An ultrasonic fogger's basin has an upright polypropylene overflow pipe, 16 mm outside and 12 inside, whose mouth stands 61 mm above the basin's floor and whose open lower end is 99 mm below it. Disinfectant normally stands 41 mm deep, and the space above it is full of fog under up to 10 mm of water pressure. Design the piece that keeps fog from leaving by the pipe, yet lets surplus liquid through and never siphons the basin empty. There is 79 mm of height above the floor and 16 mm round the pipe's axis. One per machine, 1,500 a year.

Liquid itself can be the seal. A bell over the pipe, open only near the floor, makes a trap without moving parts. Its two inlets are 21 mm high, so their upper edges lie 20 mm under the liquid, twice the fog's pressure. The fog's pressure only lifts the liquid inside the bell, so the seal holds until the basin's level falls to those edges, at 21 mm. The designer of the basin's level switch is asked to have it stop the fog before then.

The bell is moulded in polypropylene, which resists the disinfectant and can be welded to a basin of the same plastic. It is 73 mm high and 28 mm across at the foot, with 2 mm walls and 1° of draft.

Ten millimetres stay free over the pipe's mouth. The ring between bell and pipe passes about 159 mm² there, more than the pipe's own 113, so the bell doesn't throttle the flow. Four short ribs under the top centre it on the pipe.

Once running, such a trap would siphon down to its inlets. A 1.2 mm pinhole in the top lets air in, at the price of a trace of fog, but too little to break the siphon for sure: even at 100 mm of suction it passes about 0.03 L/s, which the pipe's 0.1 L/s or so of liquid sweeps down. So it is the inlets' height that saves the liquid. Inlets only 8 mm high would let the basin drain to 8 mm or less; at 21 mm, the siphon draws air through them with nearly 20 mm of liquid left.

CAD program (CadQuery, mm):

```python
"""Overflow bell. It stands over the overflow pipe, with its inlets 20 under the liquid, which shuts the fog in; their height stops a siphon with nearly 20 left, as the pinhole lets in too little air to do so for sure."""

import math
import cadquery as cq

WALL = 3  # of the basin's floor, whose underside is at BASIN_Z
DRAFT = 1


def tan(degrees):
    return math.tan(math.radians(degrees))


BASIN_Z = 422
OVERFLOW = (12, 16)
OVERFLOW_TOP = 486
BELL_BORE, BELL_WALL, BELL_ROOM, BELL_INLET, BELL_VENT = 24, 2, 10, (13, 21), 1.2  # the overflow's trap


def cone(d, z0, z1, draft=DRAFT):
    """A drafted pin that is d across at z0 and narrows toward z1."""
    return (
        cq.Workplane("XZ")
        .polyline([(0, z0), (d / 2, z0), (d / 2 - abs(z1 - z0) * tan(draft), z1), (0, z1)])
        .close()
        .revolve(360, (0, 0, 0), (0, 1, 0))
    )


BELL_H = OVERFLOW_TOP + BELL_ROOM - BASIN_Z - WALL


def bell_body(inset):
    """The overflow bell as a solid, standing on z = 0; with an inset, the room in it."""
    return cone(BELL_BORE + 2 * (BELL_WALL - inset), 0, BELL_H + BELL_WALL - inset)


def bell_inlets():
    width, height = BELL_INLET
    foot = width / 2 + height * tan(5)
    return (
        cq.Workplane("XZ")
        .polyline([(foot, 0), (width / 2, height), (-width / 2, height), (-foot, 0)])
        .close()
        .extrude(BELL_BORE, both=True)
        .edges("|Y and >Z")
        .fillet(2)
    )


pipe = OVERFLOW[1] / 2 + 0.2
rib_h = 2 * BELL_ROOM
rib_draft = 2 * rib_h * tan(0.6)
rib = (  # they centre it on the pipe
    cq.Workplane("XY", origin=(pipe + 2, 0, BELL_H))
    .rect(4.4, 1.6)
    .workplane(offset=-rib_h)
    .rect(4.4 - rib_draft, 1.6 - rib_draft)
    .loft()
)

part = bell_body(0).cut(bell_body(BELL_WALL)).cut(bell_inlets())
for angle in (45, 135, 225, 315):
    part = part.union(rib.rotate((0, 0, 0), (0, 0, 1), angle))

result = part.faces(">Z").workplane(origin=(0, 0, 0)).hole(BELL_VENT)
```
